A long zoom makes a film camera nose-heavy on its stabilized platform. Two equal weights behind the camera bring it back into balance. Datum: the midpoint between the two lens rods that carry them.

- Rods: 15 mm, at 60 mm centres, running fore and aft.
- Length on the rods behind the camera: 31 mm for both weights together.
- Each weight should have at least 1.1 kg.
- Room: 60 mm to each side, 25 mm above the rods and 110 mm below; the camera's plugs begin lower down.
- The crew slides them on from behind and fixes them with a hex key from the side. Trimming is left to two lighter weights, which slide on the same rods above the camera.
- They must hold at 3 g, which is 35 N each, and not rust in damp air.
- 60 a year.

With 31 mm for two, each weight can be 15 mm thick, so the mass has to come from area and density. The 1 mm left over is play for fitting, too little to trim with. Brass, at 8.5 g/cm³, gives 1.18 kg in an outline of 100 x 98 mm, and it doesn't rust.

The plate reaches 85 mm down from the rods, where there is room, and only 13 mm up. That keeps it above the camera's plugs. Its lower corners are rounded by 16 mm and the upper ones by 8.

The rod holes are 15.2 mm, which lets the plate slide without jamming. One M5 set screw enters from the edge and presses on the nearer rod, which is enough for 35 N. The plate is milled and drilled from flat bar, and needs no second shape: both weights are the same.

The model, in CadQuery:

```python
"""Tail weight, drawn upside down: +Y points down from the midpoint between the rods, and Z runs along them from one face."""

import cadquery as cq

ROD_D = 15
ROD_Y = 30
WEIGHT, WEIGHT_HALF, WEIGHT_NECK = 15, 50, 13
TAIL_REACH = 85

reach = TAIL_REACH

weight = (
    cq.Workplane("XY", origin=(0, -WEIGHT_NECK, 0))
    .box(2 * WEIGHT_HALF, WEIGHT_NECK + reach, WEIGHT, centered=(True, False, False))
    .edges("|Z and <Y").fillet(8)
    .edges("|Z and >Y").fillet(16)
    .faces(">Z").workplane(origin=(0, 0, 0))
    .pushPoints([(-ROD_Y, 0), (ROD_Y, 0)])
    .hole(ROD_D + 0.2)
)

# Cross hole from the side into one rod hole
cross_hole = (
    cq.Workplane("YZ", origin=(WEIGHT_HALF, 0, WEIGHT / 2))
    .circle(5 / 2)
    .extrude(-(WEIGHT_HALF - ROD_Y - 4))
)

result = weight.cut(cross_hole)
```
